In the side wall of an air shower, air rises behind a filter. The outer skin of this space is two sheets of 1 mm 304 that meet in an upright joint. One part must bridge the joint and make it tight.

- The gap between the sheets is 1 mm.
- Heights are from the building's floor. A partition's flange lies against the inside of the skin up to 590 mm, and the next partition's underside is at 1612 mm, from where it bends up against the skin with an outside radius of 2.4 mm. The joint is to be backed between them.
- The air presses outward with up to 750 Pa. The skin's nearest stiffeners begin 135 mm to each side of the joint.
- The outside must stay flush. Once the booth is installed, nobody can reach it.
- The air space narrows to 38 mm in depth and should stay open.
- The air is at 10 to 35 °C and not yet filtered.
- 600 are needed each year.

A flat strip on the inside does this job. It leaves the outside flush and takes 1 mm of the 38 mm air space.

It is 30 mm wide, so it laps each sheet by 14.5 mm. A row of spot welds down the middle of each lap then has about 7 mm of metal on either side. Sealant closes the joint, since spot welds alone are not airtight.

The strip has to carry the skin's bending across the gap. Taken as a simple span of 270 mm between stiffeners, the moment is 0.00075 x 270² / 8 = 6.8 N mm per mm of height. In 1 mm sheet that is 6.8 x 6 / 1² = 41 MPa, so the strip can be as thin as the skin.

At 1021.6 mm long it leaves 0.2 mm to the lower partition's flange and 0.2 mm to the upper one's underside. The upper one's bend widens that gap to 0.2 + 2.4 = 2.6 mm at the skin, where nothing else backs the joint. The sealant must fill both gaps right to the skin.

It is laser-cut from the same 304 as the skin, which suits spot welding, and is passivated with the cabinet.

The model, in CadQuery:

```python
"""Middle seam strip. It lies flat with its middle at the origin; in the booth y points up, and the middle is 1101 over the building's floor."""

import cadquery as cq

HEIGHT = 2100
BASE_H, ROOF_H = 50, 70
SKIN = 1
SEAM = 0.2  # gap at a welded edge
CEILING = HEIGHT - ROOF_H
TAB = 20  # welding flanges
DECK_Z = 570
LID_Z = 1612
STRIP_W, STRIP_Z = 30, [(BASE_H + TAB, DECK_Z), (DECK_Z + TAB, LID_Z), (LID_Z + TAB, CEILING - TAB)]  # heights between which strips back the skin's joint; this one is the second


def slab(length, width, t):
    """A flat piece on z = 0."""
    return cq.Workplane("XY").box(length, width, t, centered=(True, True, False))


def seam_strip(low, high):
    return slab(STRIP_W, high - low - 2 * SEAM, SKIN)


result = seam_strip(*STRIP_Z[1])
```
